A cushion lies against the backrest of a sun lounger. Two strap halves, one from each side, close behind the backrest to keep the cushion there. This is the left half.

- The cushion is 540 mm wide. The strap is sewn to its side, between 10 and 41 mm in front of the cushion's rear face.
- The backrest frame is 480 mm over its side tubes, which are 30 mm deep and touch the cushion's rear face.
- The halves overlap at the middle and close with hook-and-loop tape, 30 mm wide, 100 mm long and 2 mm thick when closed.
- The cushion slides about 110 mm along the tubes as the back reclines, and the strap must slide with it.
- It is opened by hand to take the cushion indoors. Sun and rain; 2,000 a year.

The strap has to hold the cushion close and still slide, so it is a flat band of outdoor cloth, like the cushion's cover, and has no buckle to catch on the tubes. It is 30 mm wide, the same as the tape, and 1.5 mm thick.

From the cushion's side it slants in to the rear corner of the side tube, then runs across behind the frame. It passes the tubes with about 0.2 mm to spare, so it lies close without gripping them.

It ends 55 mm past the middle. With a like half from the other side, that makes an overlap of 110 mm, enough for the 100 mm tape. Along its path the strap is about 375 mm long.

It is cut flat and sewn on while the cover is still empty.

The part in CadQuery (millimetres):

```python
"""Left strap."""

import cadquery as cq

BACK_TUBE_H = 30
BACK_W = 480
PAD_W = 540
UNDER_R = 16
STRAP_W = 30
STRAP_T = 1.5
STRAP_R = 3
STRAP_LAP = 55
TAPE_T = 2


def strap_path(side):
    """Corners of a strap half's inner face: side seam, cushion's edge, backrest tube, free end. The right half laps over the left."""
    x, y = BACK_W / 2 - 0.8, -BACK_TUBE_H - 0.3
    end_y = y - side * (x + STRAP_LAP) * (STRAP_T + TAPE_T) / (2 * x)
    return [(side * px, py) for px, py in ((PAD_W / 2, UNDER_R + 25), (PAD_W / 2, 10), (x, y), (-STRAP_LAP, end_y))]


side = -1

points = strap_path(side)
path = cq.Wire.makePolygon([cq.Vector(x, y, 0) for x, y in points]).fillet(STRAP_R)

result = (
    cq.Workplane("XZ", origin=(side * (PAD_W + STRAP_T) / 2, points[0][1], STRAP_W / 2))
    .rect(STRAP_T, STRAP_W)
    .sweep(cq.Workplane(obj=path))
)
```
